A robot's horizontal guide rails face the operator and the soldering irons. They need a fixed cover against splashes and flux, one per robot, 300 a year. Datum: middle of the beam, z toward the operator from the rail seats, y along the beam.

- Supports: only the front faces of two columns, at z 26, from y ±371 to ±404. Threads can go into their 6 mm walls.
- Behind the cover runs a saddle with its face at z 24.
- Beside it, the saddle's ribs pass at x ±41.5.
- In front of it, the carriage's plate passes at z 33.
- The saddle travels 500 mm, and nothing may rub.
- Load: its own weight and a wiping hand, 5 N at mid-span.
- Its screws must be within reach from the front.

The cover spans 742 mm with nothing between, and may only bend 2 mm before it meets the saddle. That decides its thickness. At 4.5 mm it has I ≈ 545 mm⁴, so 5 N at mid-span bends it 5 × 742³/(48 × 70,000 × 545) = 1.1 mm. A 2 mm sheet would bend about ten times as far and rub. A hard push still closes the gap, at about 9 N; a thicker cover would use up the room in front of it.

It is extruded in 6063-T6, 78 mm wide, which leaves 2.5 mm to each rib and 2.5 mm to the plate in front. The long edges taper to 2.5 mm with rounded bevels. The back is flat and lies straight on the columns.

Cut to 800 mm, it ends 4 mm short of the columns' outer sides. Two M4 screws at each end, 31 mm apart, go in from the front. The profile is only drilled and anodised.

CAD program (FreeCAD, mm):

```python
"""X cover."""

import FreeCAD as App
import Part
from FreeCAD import Vector


def grid(first, second):
    return [(a, b) for a in first for b in second]


def both(size, about=0):
    return (about - size, about + size)


CLEAR = {2: 2.4, 3: 3.4, 4: 4.5, 5: 5.5, 6: 6.6, 8: 9}
COVER_HALF, COVER_BACK, COVER_T, COVER_EDGE, COVER_BEVEL = 39, 26, 4.5, 2.5, 8
X_COVER_HALF, X_COVER_SCREWS = 400, grid(both(15.5), both(394))


def holes(shape, places, top, d, depth):
    return shape.cut([Part.makeCylinder(d / 2, depth, Vector(x, y, top - depth)) for x, y in places])


def mirrored(half):
    return [*half, *((-x, z) for x, z in reversed(half))]


def drawn(section, start, end):
    """Extrudes a section, given in x and z, along y."""
    points = [Vector(x, start, z) for x, z in section]
    face = Part.Face(Part.makePolygon(points + points[:1]))
    return face.extrude(Vector(0, end - start, 0))


def long_edges(shape):
    return [e for e in shape.Edges if e.BoundBox.YLength > 2 * X_COVER_HALF - 1]


section = mirrored([(COVER_HALF, COVER_BACK), (COVER_HALF, COVER_BACK + COVER_EDGE), (COVER_HALF - COVER_BEVEL, COVER_BACK + COVER_T)])
cover = drawn(section, *both(X_COVER_HALF))
cover = cover.makeFillet(10, [e for e in long_edges(cover) if e.CenterOfMass.z > COVER_BACK + COVER_T - 0.1])
cover = cover.makeFillet(0.6, [e for e in long_edges(cover) if abs(e.CenterOfMass.x) > COVER_HALF - 1])
cover = holes(cover, X_COVER_SCREWS, COVER_BACK + COVER_T, CLEAR[4], COVER_T)

result = cover
Part.show(result)
```
